The only power source of a wind-up toy, needed 300,000 times a year.

- Datum: the winding arbor's axis.
- Pocket: 12.6 mm across, 3.7 mm high, closed by flat faces at both ends.
- Hub: 5.8 mm across. A notch in it has a rounded, undercut lip of 0.61 mm radius, centred 2.28 mm from the axis.
- Pocket wall: three grooves at 120°, each of 0.88 mm radius and centred 6.8 mm from the axis, with a lip on the side the spring pulls to.
- Torque: 18 N·mm at full wind, still above about 3 N·mm at the end of the run.
- Turns: about 3 usable.
- Overwinding by a child must let the outer end move on to the next groove, again and again, without damage.
- Dry rooms; lubricated once at assembly.

Torque and turns together set the strip. Hardened and tempered steel, 0.15 by 3.6 mm and 274 mm long, gives 4.9 N·mm a turn, so 18 N·mm comes at 3.7 turns of twist. The stress is 6 × 18 / (3.6 × 0.15²) = 1,330 MPa. Strip of 0.2 mm would reach the same torque in 1.6 turns.

The width leaves 0.1 mm in the pocket's height.

The inner end is bent into a hook of 0.7 mm radius that lies round the hub's lip, and the first turn is formed tighter than the hub so that it stays on.

The outer end is curled through 315° into a round head 1.55 mm across. It sits in a groove and can climb the lip when overwound. Then eleven layers lie on the hub: 2.9 + 11 × 0.15 + 1.55 = 6.1 mm, inside a wall at 6.3. That is tight, so a longer strip is ruled out. The strip is oiled.

The part in OpenSCAD (millimetres):

```openscad
// Mainspring.
//
// Drawn as it lies in its pocket, already wound by 1.25 turns. Free, it has that many turns fewer,
// and its first turn is tighter than the hub.
//
// Hardened and tempered strip: 3.7 turns of twist give 18 N mm at 1330 MPa, two thirds of its strength.

$fn = 96;

RATCHET_HUB = 2.9;
STRIP_T = 0.15;
STRIP_W = 3.6;
SPRING_BACK = -0.25;
COILS = 9;
COIL_PITCH = 0.29;
SPRING_OUT = 6.1;
HOOK_R = 0.7;

function polar(r, angle, about = [0, 0]) = about + r * [cos(angle), sin(angle)];

// A point of a piece that stands at origin, turned by angle.
function placed(point, origin, angle) = polar(point[1], angle + 90, polar(point[0], angle, origin));

HOOK_LEG = 0.15;
HOOK_TURN = 105;
HEAD_CURL = 315;
SPRING_IN = RATCHET_HUB + STRIP_T / 2;
SPRING_RADII = [
    SPRING_IN,
    SPRING_IN,
    for (k = [2 * COILS - 2 : -1 : 0]) SPRING_OUT - COIL_PITCH * k / 2
];

// The arcs that follow the straight hook leg: [turn, radius], a left turn is positive.
SPRING_PATH = [
    [-HOOK_TURN, HOOK_R],
    for (i = [0 : len(SPRING_RADII) - 2]) [-180, (SPRING_RADII[i] + SPRING_RADII[i + 1]) / 2],
    [180, HOOK_R],
    [HEAD_CURL - 180, HOOK_R]
];
HOOK = [0, SPRING_IN - HOOK_R];
SPRING_START = placed([-HOOK_LEG, HOOK_R], HOOK, HOOK_TURN);

// Points along the arcs from number i on, at the distance off to the left of the strip's middle.
function arcs(off, at, way, i = 0) =
    i == len(SPRING_PATH) ? [at] :
    let (
        size = SPRING_PATH[i][0],
        hand = sign(size),
        r = SPRING_PATH[i][1] - off * hand,
        centre = polar(r, way + 90 * hand, at),
        from = way - 90 * hand,
        n = ceil($fn * abs(size) / 360)
    )
    concat(
        [for (j = [0 : n - 1]) polar(r, from + size * j / n, centre)],
        arcs(off, polar(r, from + size, centre), way + size, i + 1)
    );

// One side of the strip, from the tip of the hook leg to the end of the head.
function side(off) =
    let (at = polar(off, HOOK_TURN + 90, SPRING_START))
    concat([at], arcs(off, polar(HOOK_LEG, HOOK_TURN, at), HOOK_TURN));

function reversed(points) = [for (i = [len(points) - 1 : -1 : 0]) points[i]];

module mainspring() {
    translate([0, 0, SPRING_BACK])
        linear_extrude(height = STRIP_W)
            polygon(concat(side(STRIP_T / 2), reversed(side(-STRIP_T / 2))));
}

mainspring();
```
